Rear closure of a small brushed motor: it centres the shaft's rear bush and carries both brushes. Heights are in mm from the can's front face, angles from the terminals' line.

- Can: 32 outside, 30.4 bore, rim at 16.5. Rim notch 2.8 wide, 2 deep, at -75 degrees. Six tabs, 2.2 wide, fold in to 15.5, at -95, -54 and 13 degrees and opposite.
- Magnet: ends at 13.4.
- Bush: 5 across, 2.5 long, inner face at 19.9. The 2 mm shaft ends at 23.8.
- A 5.6 mm disc on the shaft reaches 19.5.
- Terminals: 0.4 thick, centred 9.4 either side of the axis; blades 4 wide from 15.2 to 18.8, reaching 1.4 past the terminals' line toward rising angles and 2.6 the other way, tangs 1.4 wide beyond. A 0.08 mm leaf lies on each blade's inner face.

The leaves, 4.2 mm from the axis, must be lifted by tools from outside while the cap goes on. Wires are soldered to the tangs. 300,000 a year.

PA6 is tough enough for tabs to be staked against it and takes the short heat of soldering at the tangs. It is moulded in one piece, parted under the flange.

The spigot is 30.32 mm across, 0.04 mm a side inside the can, and ends 0.1 mm behind the magnet. A 2.6 mm key sets the brushes' angle. Each tab has a notch 3 mm wide with a ramped back, which guides the staking punch down to the rim; a wall behind it keeps the motor closed there.

The floor is 1.2 mm thick. A boss 7.7 mm across deepens it for the bush, whose seat is 4.92 mm for a press fit. A cone leads the bush in and leaves room for the disc.

Each blade and its leaf share one slot between 1.2 mm walls, and the tang is a tight fit in its boss. Two curved slots, 1.3 mm wide at a radius of 4.6 mm, let in the tools that lift the leaves. The slots stop 0.5 mm short of the leaves, so the tools are cranked pins.

The model, in CadQuery:

```python
"""End cap."""

import math
import cadquery as cq


def polar(radius, angle, centre=(0, 0)):
    return (centre[0] + radius * math.cos(math.radians(angle)), centre[1] + radius * math.sin(math.radians(angle)))


def level(z):
    return cq.Workplane("XY", origin=(0, 0, z))


DRAFT = 0.75
LEAD_IN, ROOT_R = 0.3, 0.35
BUSH_GRIP = 0.08  # of a bush in a moulded seat
EDGE_R = 0.5
BLEND_R = 0.4
CAN_D, CAN_LENGTH = 32, 16.5
CAN_T = 0.8
CAN_BORE = CAN_D - 2 * CAN_T
KEY_ANGLE, KEY_W, KEY_DEPTH = 56, 2.8, 2
NOTCH_ANGLES = [a + half for a in (36, 77, 144) for half in (0, 180)]
TAB_LENGTH = 1.2
TAB_BEND_R = 0.2
BUSH_D = 5
BUSH_LENGTH = 2.5
CAP_ANGLE, CAP_Z, CAP_EDGE_R = 131, 20, 0.8
CAP_INSIDE_Z, SPIGOT_Z, SPIGOT_BORE = 18.8, 13.5, 28
NOTCH_W, NOTCH_R, NOTCH_FOOT_R = 3, 13.5, 14.6
LEDGE_Z = CAN_LENGTH - TAB_LENGTH + TAB_BEND_R
NICK_ANGLES, NICK_W, NICK_DEPTH = (-4, 176), 0.9, 0.5
REAR_BOSS_D, REAR_BOSS_H, REAR_HOLE_D = 7.7, 3.3, 2.5
REAR_BUSH_Z, BAFFLE_ROOM_D = 19.9, 6.4
RECESS_RADII, RECESS_ANGLES, RECESS_DEPTH = (7.6, 10.7), (-13, 99), 0.3
SLOT_R, SLOT_W, SLOT_ANGLES = 4.6, 1.3, (89, 136)
TERMINAL_R, LEAD_BOSS_D, LEAD_BOSS_H = 9.4, 4, 1.3
HOLDER_WALL, HOLDER_Z, NOTCH_WALL, NOTCH_BACK_R = 1.2, 15.2, 1.1, 12.9
COMMUTATOR_D = 4.4
CARBON_LENGTH = 2
LEAF_T = 0.08
LEAF_FOOT = 1.4
LEAF_OFFSET = COMMUTATOR_D / 2 + CARBON_LENGTH
TERMINAL_T = 0.4
TANG_W = 1.4


def sector(plane, inner, outer, start, end):
    middle = (start + end) / 2
    return (
        plane.moveTo(*polar(outer, start))
        .threePointArc(polar(outer, middle), polar(outer, end))
        .lineTo(*polar(inner, end))
        .threePointArc(polar(inner, middle), polar(inner, start))
        .close()
    )


def arc_slot(plane, radius, width, start, end):
    """A slot of the given width along an arc, with round ends."""
    middle = (start + end) / 2
    inner, outer = radius - width / 2, radius + width / 2
    return (
        plane.moveTo(*polar(outer, start))
        .threePointArc(polar(outer, middle), polar(outer, end))
        .threePointArc(polar(width / 2, end + 90, polar(radius, end)), polar(inner, end))
        .threePointArc(polar(inner, middle), polar(inner, start))
        .threePointArc(polar(width / 2, start - 90, polar(radius, start)), polar(outer, start))
        .close()
    )


def turned(*corners):
    """A half section in the XZ plane, from (radius, z) corners, to revolve about z."""
    return cq.Workplane("XZ").polyline(corners).close()


def spun(body, angle):
    return body.rotate((0, 0, 0), (0, 0, 1), angle)


def staking_notches():
    """The back of each is a ramp, down which the staking punch runs to the can's rim."""
    outer = NOTCH_R + NOTCH_W
    ramp = turned((0, LEDGE_Z), (NOTCH_FOOT_R, LEDGE_Z), (NOTCH_R, CAP_Z), (0, CAP_Z)).extrude(NOTCH_W, both=True)
    notch = level(CAP_Z).rect(outer, NOTCH_W, centered=(False, True)).extrude(LEDGE_Z - CAP_Z, taper=DRAFT).cut(ramp)
    return [spun(notch, angle - CAP_ANGLE) for angle in NOTCH_ANGLES]


LEAF_FOOT_X = TERMINAL_R - TERMINAL_T / 2
REAR_BOSS_Z = CAP_Z + REAR_BOSS_H

spigot_r, rim_r = CAN_BORE / 2 - 0.04, CAN_D / 2
corners = [
    (SPIGOT_BORE / 2 + 0.07, SPIGOT_Z), (spigot_r - LEAD_IN, SPIGOT_Z), (spigot_r, SPIGOT_Z + LEAD_IN), (spigot_r, CAN_LENGTH),
    (rim_r, CAN_LENGTH), (rim_r - 0.06, CAP_Z), (REAR_BOSS_D / 2, CAP_Z), (REAR_BOSS_D / 2 - 0.06, REAR_BOSS_Z),
    (0, REAR_BOSS_Z), (0, CAP_INSIDE_Z), (SPIGOT_BORE / 2, CAP_INSIDE_Z),
]
section = cq.Sketch().polygon([*corners, corners[0]])
for corner, radius in (
    ((rim_r, CAP_Z, 0), CAP_EDGE_R),
    ((REAR_BOSS_D / 2, REAR_BOSS_Z, 0), CAP_EDGE_R),
    ((SPIGOT_BORE / 2, CAP_INSIDE_Z, 0), ROOT_R),
    ((REAR_BOSS_D / 2, CAP_Z, 0), BLEND_R),
):
    section = section.reset().vertices(cq.selectors.NearestToPointSelector(corner)).fillet(radius)
cap = cq.Workplane("XZ").placeSketch(section.reset()).revolve(360, (0, 0, 0), (0, 1, 0))

lead_boss_top_r = LEAD_BOSS_D / 2 - LEAD_BOSS_H * math.tan(math.radians(DRAFT))
lead_boss = (
    cq.Workplane(obj=cq.Solid.makeCone(LEAD_BOSS_D / 2, lead_boss_top_r, LEAD_BOSS_H))
    .faces(">Z").edges().fillet(EDGE_R)
)
for x in (TERMINAL_R, -TERMINAL_R):
    cap = cap.union(lead_boss.translate((x, 0, CAP_Z)))
# The edges at which the lead bosses meet the floor
cap = (
    cap.edges("%CIRCLE")
    .filter(lambda e: abs(e.Center().z - CAP_Z) < 0.001 and abs(e.radius() - LEAD_BOSS_D / 2) < 0.001)
    .fillet(BLEND_R)
)

# Key that enters the can's rim
key = level(CAN_LENGTH).rect(CAN_D, KEY_W - 0.2, centered=(False, True)).extrude(0.1 - KEY_DEPTH)
key_ring = level(CAN_LENGTH).circle(rim_r).circle(spigot_r - 0.5).extrude(0.1 - KEY_DEPTH)
cap = cap.union(key_ring.intersect(spun(key, KEY_ANGLE - CAP_ANGLE)))

# Walls behind the staking notches, and the brush holders
back = (
    level(CAP_INSIDE_Z)
    .center(NOTCH_BACK_R, 0)
    .rect(NOTCH_FOOT_R - NOTCH_BACK_R, NOTCH_W + 2 * NOTCH_WALL, centered=(False, True))
    .extrude(LEDGE_Z - NOTCH_WALL - CAP_INSIDE_Z, taper=DRAFT)
)
for angle in NOTCH_ANGLES:
    cap = cap.union(spun(back, angle - CAP_ANGLE))
slot_from, slot_to = LEAF_FOOT_X - LEAF_T, LEAF_FOOT_X + TERMINAL_T
holders = (
    level(CAP_INSIDE_Z)
    .rarray(slot_from + slot_to, 1, 2, 1)
    .rect(slot_to - slot_from + 2 * HOLDER_WALL, 2 * (LEAF_FOOT + HOLDER_WALL))
    .extrude(HOLDER_Z - CAP_INSIDE_Z, taper=DRAFT)
)
cap = cap.union(holders)
leaf_slot = (
    level(HOLDER_Z)
    .center(slot_from, LEAF_FOOT + 0.05 - 2 * LEAF_OFFSET)
    .rect(slot_to - slot_from, 2 * LEAF_OFFSET, centered=False)
    .extrude(CAP_INSIDE_Z - HOLDER_Z)
)
cap = cap.cut(leaf_slot).cut(spun(leaf_slot, 180))
lead_in = (
    cq.Workplane("XZ", origin=(0, 0, HOLDER_Z))
    .rarray(slot_from + slot_to, 1, 2, 1)
    .polygon(4, slot_to - slot_from + 2 * LEAD_IN)
    .extrude(LEAF_FOOT + 2 * HOLDER_WALL, both=True)
)
cap = cap.cut(lead_in)
tangs = (
    level(CAP_INSIDE_Z)
    .rarray(2 * TERMINAL_R, 1, 2, 1)
    .rect(TERMINAL_T, TANG_W - 0.08)
    .extrude(CAP_Z + LEAD_BOSS_H - CAP_INSIDE_Z)
)
cap = cap.cut(tangs)

# Staking notches and index nicks
for notch in staking_notches():
    cap = cap.cut(notch)
nick = (
    level(CAP_Z)
    .polyline([(rim_r - NICK_DEPTH, 0), (rim_r + NICK_DEPTH, -NICK_W), (rim_r + NICK_DEPTH, NICK_W)])
    .close()
    .extrude(CAN_LENGTH - CAP_Z, taper=DRAFT)
)
for angle in NICK_ANGLES:
    cap = cap.cut(spun(nick, angle - CAP_ANGLE))

# Arc recesses, and the slots through which a tool spreads the brushes
recess = sector(level(CAP_Z), *RECESS_RADII, *RECESS_ANGLES).extrude(-RECESS_DEPTH)
tool_slot = arc_slot(level(CAP_INSIDE_Z), SLOT_R, SLOT_W, *SLOT_ANGLES).extrude(
    CAP_Z + BLEND_R - CAP_INSIDE_Z)  # they run out through the blend at the boss's foot
for half in (0, 180):
    cap = cap.cut(spun(recess, half - CAP_ANGLE)).cut(spun(tool_slot, half - CAP_ANGLE))

# Room for the disc on the shaft; the cone above it leads the bush into its seat
room_r, seat_r, seat_z = BAFFLE_ROOM_D / 2, (BUSH_D - BUSH_GRIP) / 2, REAR_BUSH_Z + BUSH_LENGTH
room = turned(
    (0, CAP_INSIDE_Z), (room_r, CAP_INSIDE_Z), (room_r, CAP_INSIDE_Z + LEAD_IN), (seat_r, REAR_BUSH_Z - 0.1), (seat_r, seat_z),
    (REAR_HOLE_D / 2, seat_z), (REAR_HOLE_D / 2, REAR_BOSS_Z), (0, REAR_BOSS_Z),
).revolve(360, (0, 0, 0), (0, 1, 0))
cap = cap.cut(room)

result = cap
```
